Three gears in a floor robot's brush gearbox each turn on a fixed axle, so 180,000 axles are needed a year. Heights count from the outside of the plastic case's floor, which is 1.5 mm thick and has a 1.96 mm hole, widened to 3.1 mm above 1.25 mm. The gear, with a bore of 2.12 mm or more, begins at 1.7 mm, and a cover from 11.5 to 13 mm has a 2.06 mm hole for the far end. The teeth push sideways with up to 30 N when a brush jams; the axle must not work its way out through the floor or rub off in greasy dust.

The axle is 2 mm thick, held at both ends. With 30 N in the middle of an 11.5 mm span, the bending moment is 30 x 11.5 / 4 = 86 N mm, and the stress 86 / 0.785 = 110 MPa. Stainless 304 wire stands that, and stays smooth in damp dust without plating.

It is 13 mm long, from the floor's outside to the cover's. In the floor it has 0.04 mm of interference, and a straight knurl there keeps it from turning.

So thin a floor can't set the depth by friction alone. A collar, 3 mm across, from 1.25 to 1.6 mm, stops on the step in the hole. It ends 0.1 mm below the gear, which in turn keeps the pin from backing out. Turning would cut away more than half of a 3 mm bar, so the pin is headed from 2 mm wire. Both ends have a 0.2 mm chamfer to lead them in.

The part in CadQuery (millimetres):

```python
"""Case pin."""

import cadquery as cq

GEAR_PIN = 2
CASE_PIN_L = 13
COLLAR_D = 3
COLLAR_Z = (1.25, 1.6)


def make_pin(d, length):
    """An axle from wire; where it is pressed into plastic it has a straight knurl."""
    return cq.Workplane("XY").circle(d / 2).extrude(length).edges("%CIRCLE").chamfer(d / 10)


length = CASE_PIN_L

collar = (
    cq.Workplane("XY")
    .workplane(offset=COLLAR_Z[0])
    .circle(COLLAR_D / 2)
    .extrude(COLLAR_Z[1] - COLLAR_Z[0])
)

result = make_pin(GEAR_PIN, length).union(collar)
```
